The tail panel of a toy car looks like an exhaust and lets out water mist. It also holds the mist disc's seal in the tank. Datum: centre of the mist jet, on the tank's rear face; distances are across, up, and outward from that face.

Neighbours:
- Tail wall, between 1.5 and 3 mm outward. Its window is 56 mm wide, from 7 mm below to 7.6 mm above the datum, joined with a Ø20.6 circle round it. The sides lean in 1°, and 2 mm is free behind the edges.
- Tank: a Ø19.4 collar, and Ø4.2 bosses at 9.75 mm left and right for 1.4 mm screws, all ending at the datum face.
- Rubber seal, Ø17 with a Ø13.6 bore. It stands 0.6 mm proud and must be pressed flush.

The jet needs at least a 6 mm opening. The panel must not push out through the window.

Pressing the seal flush comes first: the panel's back is flat round the port and two screws pull it onto the tank, one on each side of the seal. Arc-shaped fences, 1.5 mm high, fit round the outer sides of the tank's bosses and centre the port before the screws go in.

A flange 1 mm thick runs all round the back. It reaches 1.2 mm past the visible face and 0.9 mm behind the window's edge, so the panel can't come out.

The panel is injection moulded in ABS and parts on its flat back, with the gate on the hidden flange. The body is 3 mm thick, flush with the tail wall, but pockets from behind thin its wide ends to 1.5 mm so that they don't sink.

The 7 mm port opens into a 12 mm dish, whose floor is only 1.4 mm thick, so the mist has a short way out. Raised bars, 0.5 mm high, imitate vents.

CAD program (FreeCAD, mm):

```python
"""Rear panel. Drawn lying on its back, with the port at the origin."""

from math import radians, tan

import FreeCAD as App
import Part
from FreeCAD import Vector

WALL = 1.5
DRAFT = 1.0
PANEL_SCREW = (1.4, 6)
SEAM_Z = 33.5
PORT_Z, PORT_D, PORT_DISH_D, PORT_BOSS_D = 40.2, 7, 12, 20
PANEL_W, PANEL_TOP, PANEL_R, PANEL_T, PANEL_BOSS = 55.4, 47.5, 3, 3, 0.8
PANEL_FLANGE = 1.2
PANEL_FLANGE_T = 1
PANEL_FLOOR = 1.4
PANEL_SEAT = 2.4
EAR_Y, EAR_D = 9.75, 9
VENT_Y, VENT_Z, VENT_BARS = (15.2, 25.4), (40.2, 44.4), (15.8, 19.6, 23.4)
EAR_BOSS_D, FENCE_T, FENCE_H = 4.2, 1.1, 1.5  # fences on the panel's back locate it on the tank's ears


def lean(height, draft=DRAFT):
    return abs(height) * tan(radians(draft))


def disc(d, start, end, draft=0, x=0):
    """A round from height start to end; with a draft it narrows on the way."""
    height = abs(end - start)
    base, axis = Vector(x, 0, start), Vector(0, 0, 1 if end > start else -1)
    if draft:
        return Part.makeCone(d / 2, d / 2 - lean(height, draft), height, base, axis)
    return Part.makeCylinder(d / 2, height, base, axis)


def rectangle(xs, ys, z, radius=0):
    (x0, x1), (y0, y1) = xs, ys
    if not radius:
        return Part.makePolygon([Vector(x0, y0, z), Vector(x1, y0, z), Vector(x1, y1, z), Vector(x0, y1, z), Vector(x0, y0, z)])
    centres = [(x1 - radius, y1 - radius), (x0 + radius, y1 - radius), (x0 + radius, y0 + radius), (x1 - radius, y0 + radius)]
    arcs = [Part.makeCircle(radius, Vector(x, y, z), Vector(0, 0, 1), 90 * i, 90 * (i + 1)) for i, (x, y) in enumerate(centres)]
    edges = []
    for arc, following in zip(arcs, arcs[1:] + arcs[:1]):
        edges += [arc, Part.makeLine(arc.Vertexes[-1].Point, following.Vertexes[0].Point)]
    return Part.Wire(edges)


def patch(xs, ys, start, end, draft, radius=0):
    """A rectangular block from height start to end that narrows on the way."""
    (x0, x1), (y0, y1) = sorted(xs), sorted(ys)
    d = lean(end - start, draft)
    root = rectangle((x0, x1), (y0, y1), start, radius)
    tip = rectangle((x0 + d, x1 - d), (y0 + d, y1 - d), end, radius - d if radius else 0)
    return Part.makeLoft([root, tip], True, True)


def panel(by, start, end):
    """The rear panel as seen from behind (y, z), grown by a margin."""
    half, top = PANEL_W / 2 + by, PANEL_TOP + by
    corners = [(-half, SEAM_Z - by), (half, SEAM_Z - by), (half - lean(top - SEAM_Z), top), (lean(top - SEAM_Z) - half, top)]
    points = [Vector(x, y - PORT_Z, start) for x, y in corners]
    height = end - start
    plate = Part.Face(Part.makePolygon(points + points[:1])).extrude(Vector(0, 0, height))
    upright = [e for e in plate.Edges if e.BoundBox.ZLength > height / 2 and e.CenterOfMass.y > 0]
    plate = plate.makeFillet(PANEL_R + by, upright)
    return plate.fuse(disc(PORT_BOSS_D + 2 * by, start, end)).removeSplitter()


ears, face = (-EAR_Y, EAR_Y), PANEL_T + PANEL_BOSS

fences = []
for x in ears:
    fence = disc(EAR_BOSS_D + 2 * FENCE_T + 0.3, 0, -FENCE_H, 2, x)
    fence = fence.cut(disc(EAR_BOSS_D + 0.1, 0, -FENCE_H, -6, x))
    fence = fence.cut(patch((-EAR_Y - 0.4, EAR_Y + 0.4), (-PORT_BOSS_D / 2, PORT_BOSS_D / 2), 0, -FENCE_H, -2))
    fences += fence.Solids

solids = [panel(0, PANEL_FLANGE_T, PANEL_T), disc(PORT_BOSS_D - 0.4, PANEL_T, face, 20)]
solids += [disc(EAR_D, PANEL_T, face, 20, x) for x in ears]
cuts = []
for side in (-1, 1):
    low, high = (z - PORT_Z for z in VENT_Z)
    solids.append(patch([side * y for y in VENT_Y], (high - 0.9, high), PANEL_T, PANEL_T + 0.5, 15))
    for y in VENT_BARS:
        solids.append(patch((side * y - 0.6, side * y + 0.6), (low, high), PANEL_T, PANEL_T + 0.5, 15))
    cuts.append(patch((side * (EAR_Y + EAR_D / 2), side * (PANEL_W / 2 - WALL)), (SEAM_Z - PORT_Z + WALL, PANEL_TOP - PORT_Z - WALL), 0, PANEL_T - WALL, 2, 1.5))
part = panel(PANEL_FLANGE, 0, PANEL_FLANGE_T).multiFuse(solids).removeSplitter()

cuts.append(disc(PORT_DISH_D, face, PANEL_FLOOR, 8))
cuts.append(disc(PORT_D, 0, PANEL_FLOOR))
for x in ears:
    cuts.append(disc(2.3 * PANEL_SCREW[0], face, PANEL_SEAT, 3, x))
    cuts.append(disc(PANEL_SCREW[0] + 0.2, 0, PANEL_SEAT, 0, x))
for tool in cuts:
    part = part.cut(tool)

result = part.multiFuse(fences).removeSplitter()
Part.show(result)
```
